A side door on a machine cabinet carries the servo drives and weighs about 23 kg. With its gas stay it loads each of two hinges with up to 500 N horizontally. The cover sheet round the door is only 2 mm steel, so something behind it must take the hinge screws.

The space lies between a bottom rail and a top rail, 385 mm apart, beside a post; all are steel tube with edges rounded to 12 mm, and flush with the back of the sheet. Measured from the post's face and the top of the bottom rail, the M5 hinge screws sit 25.5 mm out, at heights of 52, 88, 297 and 333 mm. They pass through 6 mm of hinge leaf and sheet. The door opening begins 42 mm from the post. Two doors per machine, 240 pieces a year.

A 2 mm sheet would give an M5 screw two and a half turns of thread. A solid bar behind it gives as much as the screw can use, so I saw 40 × 20 mm S235 flat bar to 385 mm and weld it between the two rails. Their rounded edges leave flat steel under only the inner 8 mm of its thickness, so the weld at each end runs along the bar's inner edge.

Placed against the post, the 40 mm width ends 2 mm short of the door opening and stays hidden. The four M5 threads are 13 mm deep, with room below for the tap, so they stay blind in the 20 mm thickness.

For strength, 500 N at the lower hinge, 70 mm above the rail, gives 500 × 70 × 315/385 = 28,600 N·mm. Over a section modulus of 2,667 mm³ that is 11 MPa. The bar is far stronger than the hinges need; its thickness serves the threads.

The part in FreeCAD (millimetres):

```python
"""Door jamb.

It is drawn where it stands in the machine: x = 0 is the outer face of the cover sheet, y = 0 the middle of the door
and z = 0 the floor. The post's face lies at y = 430, and the top of the bottom rail at z = 190.
"""

import FreeCAD as App
import Part
from FreeCAD import Vector

RIGHT = Vector(1, 0, 0)
BACK = Vector(0, 1, 0)


def span(middle, size):
    return middle - size / 2, middle + size / 2


PITCH = {3: 0.5, 4: 0.7, 5: 0.8, 6: 1, 8: 1.25, 10: 1.5, 12: 1.75, 16: 2}
BASE_Z = 110
DECK_Z = 680
SKIN = 2
TUBE_H = 80
DECK_T = 25
POSTS_Y = (-730, -470, 470, 730)
LOW_Z, HIGH_Z = BASE_Z + TUBE_H, DECK_Z - DECK_T - TUBE_H
DOOR_Y = 385
DOOR_GAP = 3
DOOR_HINGES_Z = (260, 505)
JAMB = (20, 40)  # the bar that carries a door's hinges
HINGE_HOLES = (36, 18)


def block(xs, ys, zs):
    return Part.makeBox(xs[1] - xs[0], ys[1] - ys[0], zs[1] - zs[0], Vector(xs[0], ys[0], zs[0]))


def drill(shape, points, way, d, depth):
    """Holes into the face that looks that way."""
    return shape.cut([Part.makeCylinder(d / 2, depth, p, way * -1) for p in points])


def tap(shape, points, way, m, depth):
    """Blind threads, drilled three pitches deeper."""
    shape = drill(shape, points, way, m, depth)
    return drill(shape, points, way, round(m - PITCH[m], 1), depth + 3 * PITCH[m])


def hinge_holes(side):
    """In the hinge's own frame: its pin along x, the leaves on z = 0, the moving leaf toward -y."""
    return [Vector(x, side * HINGE_HOLES[1], 0) for x in span(0, HINGE_HOLES[0])]


DOOR_HINGES = [App.Placement(Vector(0, DOOR_Y + DOOR_GAP / 2, z), App.Rotation(BACK, 90)) for z in DOOR_HINGES_Z]


def door_hinge_holes(side, x=0):
    return [h.multVec(p) + Vector(x, 0, 0) for h in DOOR_HINGES for p in hinge_holes(side)]


post = POSTS_Y[2] - TUBE_H / 2
jamb = block((-SKIN - JAMB[0], -SKIN), (post - JAMB[1], post), (LOW_Z, HIGH_Z))
jamb = tap(jamb, door_hinge_holes(1, -SKIN), RIGHT, 5, 13)

result = jamb
Part.show(result)
```
